We need 5,000 a year of the wheel that takes the motor's drive into a servo's gear train, at up to 3,800 rpm and 0.11 N m at stall, running in grease. A 13-tooth pinion of module 0.3, 20 degrees, shift +0.4, drives it from 12.75 mm away; with heights from the thrust face under the gear, the pinion's teeth reach from −1.1 to 1.9. The wheel is carried by a steel pinion's round spigot, 4.83 mm across, from 0.1 to 1.6; the case leaves 11.28 mm of radius round the axis, its floor lies at −0.35, and another wheel turns overhead from 2.4.

The centre distance asks for 85 teeth at module 0.3, so this wheel has 72. A shift of −0.4 balances the pinion's and keeps the centres standard. The tip circle is 21.96 mm, 0.3 mm inside the case's limit.

0.11 N m at the pitch circle is about 10 N. On 1.5 mm of face that makes some 70 MPa in the teeth, so hardened steel would be wasted here. Brass bar is turned, reamed and hobbed with no heat treatment to distort a thin disc. The width equals the spigot's length, and it leaves 0.8 mm to the wheel overhead. The bore is 4.8, pressed on the 4.83 spigot. I leave the disc plain, without holes or a hub. The teeth are thinned by 0.055 mm, so that this fast mesh doesn't bind.

CAD program (build123d, mm):

```python
"""First wheel. Its underside is at z = 0, 0.1 mm above the thrust face from which the brief gives heights."""

import math
from collections import namedtuple
from build123d import *

Teeth = namedtuple("Teeth", "module count shift thinned pressure_angle", defaults=[20])
FAST = 0.055
WHEEL_1 = Teeth(0.3, 72, -0.4, FAST)
EDGE = 0.15
WHEEL_1_W = 1.5
SPIGOT_1_D = 4.8


def polar(radius, degrees):
    return radius * math.cos(math.radians(degrees)), radius * math.sin(math.radians(degrees))


def level(z):
    return Plane.XY.offset(z)


def turned(outline):
    """The half section (r, z) of a round piece, ready to revolve."""
    with BuildSketch(Plane.XZ, mode=Mode.PRIVATE) as section:
        with BuildLine():
            Polyline(*outline, close=True)
        make_face()
    return section.sketch


def ring_outline(bore, outside, length, edge=EDGE):
    """Half section of a ring with all four edges broken."""
    a, b = bore / 2, outside / 2
    return [(a, edge), (a + edge, 0), (b - edge, 0), (b, edge), (b, length - edge), (b - edge, length), (a + edge, length), (a, length - edge)]


def tip_d(teeth):
    return teeth.module * (teeth.count + 2 + 2 * teeth.shift)


def root_d(teeth):
    return teeth.module * (teeth.count - 2.5 + 2 * teeth.shift)


def base_d(teeth):
    return teeth.module * teeth.count * math.cos(math.radians(teeth.pressure_angle))


def half_tooth(teeth, radius):
    """Half the angle of an involute tooth at that radius, in degrees."""
    def involute(r):
        pressure = math.acos(min(base_d(teeth) / 2 / r, 1))
        return math.tan(pressure) - pressure

    pitch_r = teeth.module * teeth.count / 2
    thick = teeth.module * (math.pi / 2 + 2 * teeth.shift * math.tan(math.radians(teeth.pressure_angle))) - teeth.thinned
    return math.degrees(thick / 2 / pitch_r + involute(pitch_r) - involute(radius))


def tooth_gaps(teeth, z=0):
    """All the gaps of a gear, at height z; one tooth points along +x."""
    root, out = root_d(teeth) / 2, tip_d(teeth) / 2 + 0.15 * teeth.module
    start = max(root, base_d(teeth) / 2)
    radii = [start + (out - start) * k for k in (0, 0.12, 0.35, 0.65, 1)]
    half_gap = [180 / teeth.count - half_tooth(teeth, r) for r in radii]
    with BuildSketch(mode=Mode.PRIVATE) as gap:
        with BuildLine():
            for side in (1, -1):
                Spline(*[polar(r, side * a) for r, a in zip(radii, half_gap)])
                if start > root:
                    Line(polar(root, side * half_gap[0]), polar(start, side * half_gap[0]))
            ThreePointArc(polar(root, -half_gap[0]), (root, 0), polar(root, half_gap[0]))
            ThreePointArc(polar(out, -half_gap[-1]), (out, 0), polar(out, half_gap[-1]))
        make_face()
    with BuildSketch(level(z), mode=Mode.PRIVATE) as gaps:
        with PolarLocations(0, teeth.count, 180 / teeth.count):
            add(gap.sketch)
    return gaps.sketch


teeth = WHEEL_1
bore = SPIGOT_1_D
width = WHEEL_1_W

with BuildPart() as gear:
    revolve(turned(ring_outline(bore, tip_d(teeth), width)), Axis.Z)
    extrude(tooth_gaps(teeth), amount=width, mode=Mode.SUBTRACT)

result = gear.part
```
